We need the driven rear axle for a rail cart. Datum is the cart's centre line; left is negative. Two wheels with keyed 40 mm bores sit at ±690, their hubs reaching from 647 to 718 on each side, and a grub screw opposite the key holds each hub on the shaft. Each runs between two bearing units of bore 40, whose inner rings lie from 579 to 628 and from 752 to 801 and are locked by grub screws. A hollow-shaft gearbox with a keyed bore of 40 sits at the left, from −926 to −806, and is bolted to the cart. All hubs take keys 12 × 8 to DIN 6885. Each wheel carries 8.8 kN, or 17.7 kN when an uneven rail leaves the cart on two wheels. The gearbox gives 208 N·m, with peaks of 416 N·m. Wheels, bearings and gearbox are all pushed on from the ends. Eighty a year.

Every seat on this axle has the same 40 mm bore and none needs a shoulder, because grub screws hold the wheels and the bearing rings endways and the gearbox is bolted to the cart. So I use bright C45 bar as drawn and mill only the keyways; there is no turning along 1,735 mm. It runs from −930 to 805, just past the gearbox and the last ring, with 0.5 mm chamfers as lead-in.

In such units the balls run 19 mm from the ring's end nearest the wheel. The wheel therefore sits midway between supports 162 mm apart, and the moment is 8.8 × 162 / 4 = 356 N·m. At the keyway the section modulus is about 5,360 mm³, which gives 66 MPa, or 134 MPa on two wheels. Peak torque adds 36 MPa of shear.

Three keyways, 12 wide, 5 deep and 50 long, lie in one line at −865, −690 and 690. At 208 N·m the gearbox key presses with about 90 MPa. All three can be milled in one setting.

The part in CadQuery (millimetres):

```python
"""Cart shaft."""

import cadquery as cq

KEYS = {25: (8, 7, 4, 3.3), 40: (12, 8, 5, 3.3), 60: (18, 11, 7, 4.4)}  # DIN 6885 by shaft: width, height, depth in the shaft, in the hub
LEAD_IN = 0.5
CART_GAUGE = 1380
CART_SHAFT_D = 40
CART_SHAFT = (-930, 805, [(-865, 50), (-CART_GAUGE / 2, 50), (CART_GAUGE / 2, 50)])


def shaft(d, start, end, keys):
    """Bright bar along z with its keyways on +x.

    Its left end lies on z = 0; start, end and the keys' middles are given from the cart's centre line.
    """
    width, _, depth, _ = KEYS[d]
    bar = cq.Workplane("XY").circle(d / 2).extrude(end - start).edges("%CIRCLE").chamfer(LEAD_IN)
    for middle, length in keys:
        keyway = (
            cq.Workplane("YZ")
            .workplane(offset=d / 2 - depth)
            .center(0, middle - start)
            .slot2D(length, width, 90)
            .extrude(depth)
        )
        bar = bar.cut(keyway)
    return bar


result = shaft(CART_SHAFT_D, *CART_SHAFT)
```
